This part closes the gear case of a robot's left wheel arm and carries the arm's outer pivot. Datum: pivot axis, x toward the wheel axle, y up, z outboard, mm.

- Case: open at z 15; outline radius 14.5 round (0, 0) and 22 round (59.1, 0); 2.2 screws at (21, ±17.4) and (82.6, 0).
- 2 mm gear pins at (16, 0) and (35.5, 0) end at z 16.5.
- Axle: 7.85 across, at (59.1, 0), ending at z 17, in a sintered bush 8 × 11 × 4.
- Pivot: a bearing of bore 8.3, z 19.5 to 22.5.
- A spring pulls toward +x with 9.6 N at (0, 31), z 16.
- The arm drops by 21.9°. A roof slot, 3.4 wide about z 16, y 22 to 24, ends at x 14.9 and stops it. For a switch finger the roof is also open from z 6 to 16, x −3.6 to 12.2.
- At full drop a switch lever must be pressed toward x 12.4; it spans y 24.9 to 28.9 and ends at z 11.2.
- 50,000 a year.

One ABS moulding can hold the pivot, the bush, the spring and the switch finger in line, without the play that joints between separate pieces would add.

The plate is 2 mm thick and follows the case. A horn rises from the pivot to a 3 mm eye at y = 31. Where it leaves the plate's round end it is about 12.8 mm wide, and the spring bends it there with 9.6 × 16.5 = 158 N mm, or about 3 MPa. The horn runs in the roof slot, so its flank is also the lower stop.

An 8 mm stub turns in the bearing, with a 13 mm shoulder behind it. The bush is pressed in from inside, into a 10.92 mm seat with a lead-in, and a 1 mm lip shuts it in. Holes of 2.05 mm steady the pins' free ends.

The finger is 3.6 mm thick and stands at y = 27.5. It reaches inward to z = 7, so it overlaps the switch lever by about 4 mm.

The model, in build123d:

```python
"""Left arm cover."""

import math
from build123d import *

def polar(r, angle, about=(0, 0)):
    return (about[0] + r * math.cos(math.radians(angle)), about[1] + r * math.sin(math.radians(angle)))


def centres(module, z1, z2):
    return module * (z1 + z2) / 2


WALL = 3.0
THIN = 2.0
DRAFT = 1.0
SMALL_CLEAR = 2.5
PIN = 2.0
WHEEL_WIDTH = 16
TRACK = 230
WHEEL_STAGES = [(0.5, 12, 52), (0.6, 13, 52), (0.8, 13, 46)]  # module, pinion, wheel: 61 to 1
FIRST_PIN = centres(*WHEEL_STAGES[0])
SECOND_PIN = FIRST_PIN + centres(*WHEEL_STAGES[1])
ARM = SECOND_PIN + centres(*WHEEL_STAGES[2])
ARM_X, ARM_DEPTH, ARM_NOSE, ARM_TAIL = TRACK / 2 + WHEEL_WIDTH / 2 + 1, 15, 14.5, 22
ARM_SCREWS = [(21, 17.4), (21, -17.4), (ARM + 23.5, 0)]
HORN = 31
HORN_ROOT = 8
HORN_TIP = 4.5
STUB_D = 8
BUSH_BORE = 8
BUSH_D = 11
BUSH_LENGTH = 4
WELL_OUT = 143.5
FINGER_AT, FINGER_D, FINGER_LENGTH = 27.5, 3.6, 8


def discs(points, d):
    with BuildSketch() as plan:
        with Locations(*(p[:2] for p in points)):
            Circle(d / 2)
    return plan.sketch


def disc(d, at=(0, 0)):
    return discs([at], d)


def outline(points, r=0):
    """A polygon whose corners have the radius r, or their own as a third number."""
    with BuildSketch() as plan:
        Polygon(*(p[:2] for p in points), align=None)
        for x, y, *own in points:
            if radius := own[0] if own else r:
                fillet(plan.vertices().sort_by_distance((x, y, 0))[0], radius)
    return plan.sketch


def hull(*circles):
    """The band round circles (centre, radius), which are given anticlockwise."""
    tangents = []
    for (a, ra), (b, rb) in zip(circles, circles[1:] + circles[:1]):
        tangents.append(math.degrees(math.atan2(b[1] - a[1], b[0] - a[0]) - math.acos((ra - rb) / math.dist(a, b))))
    with BuildSketch() as plan:
        with BuildLine():
            for k, (centre, r) in enumerate(circles):
                after, r_after = circles[(k + 1) % len(circles)]
                CenterArc(centre, r, tangents[k - 1], (tangents[k] - tangents[k - 1]) % 360)
                Line(polar(r, tangents[k], centre), polar(r_after, tangents[k], after))
        make_face()
    return plan.sketch


def tapered(sketch, z0, z1, draft=DRAFT, on=Plane.XY):
    """Solids that are as large as the sketch at z0 and narrow toward z1."""
    solids = [Solid.extrude(face.moved(Location((0, 0, z0))), (0, 0, z1 - z0)) for face in sketch.faces()]
    if draft:
        neutral = Plane((0, 0, z0), z_dir=(0, 0, z1 - z0))
        solids = [s.draft([f for f in s.faces() if abs(f.normal_at().Z) < 0.5], neutral, draft) for s in solids]
    return [s.moved(Location(on) if isinstance(on, Plane) else on) for s in solids]


def pad(sketch, z0, z1, draft=DRAFT, on=Plane.XY):
    add(tapered(sketch, z0, z1, draft, on))


def pocket(sketch, z0, z1, draft=DRAFT, on=Plane.XY):
    add(tapered(sketch, z0, z1, draft, on), mode=Mode.SUBTRACT)


def holes(points, d, z0, z1, on=Plane.XY):
    pocket(discs(points, d), z0, z1, 0, on)


def turned(profile, r=0, at=(0, 0), mode=Mode.ADD):
    """Revolves a profile of (radius, height) about an upright axis."""
    face = outline(profile, r).face().moved(Location(Plane.XZ))
    add(Solid.revolve(face, 360, Axis.Z).moved(Location(at)), mode=mode)


def bush_seat(at, mouth, way):
    """A press seat for a sintered bush, with a lead-in."""
    r = (BUSH_D - 0.08) / 2
    turned([(0, mouth), (r + 0.3, mouth), (r, mouth + way), (r, mouth + way * BUSH_LENGTH), (0, mouth + way * BUSH_LENGTH)], at=at, mode=Mode.SUBTRACT)


def arm_plan():
    return hull(((0, 0), ARM_NOSE), ((ARM, 0), ARM_TAIL))


side = -1

top, eye = ARM_DEPTH + THIN, (0, -HORN)
with BuildPart() as cover:
    pad(arm_plan() + discs(ARM_SCREWS, 5.4) + hull(((0, 0), HORN_ROOT), (eye, HORN_TIP)), ARM_DEPTH, top)
    pad(disc(FINGER_D, (0, -FINGER_AT)), ARM_DEPTH, ARM_DEPTH - FINGER_LENGTH, 0.6)
    pad(disc(13), top, WELL_OUT - ARM_X - 0.3)
    pad(disc(STUB_D), top, WELL_OUT + WALL - ARM_X, 0)
    pocket(disc(9), ARM_DEPTH, top + 0.3)
    pocket(disc(4), top, top + 3.2)
    pad(disc(14.4, (ARM, 0)), ARM_DEPTH, top - BUSH_LENGTH)
    pad(disc(14.4, (ARM, 0)), top, top + 1)  # a lip that shuts the bush in
    bush_seat((ARM, 0), top - BUSH_LENGTH, 1)
    holes([(ARM, 0)], BUSH_BORE + 0.6, top, top + 1)
    holes([(FIRST_PIN, 0), (SECOND_PIN, 0)], PIN + 0.05, 0, top)
    holes(ARM_SCREWS, SMALL_CLEAR, 0, top)
    holes([eye], 3, 0, top)
    if side < 0:
        mirror(about=Plane.XZ, mode=Mode.REPLACE)

result = cover.part
```
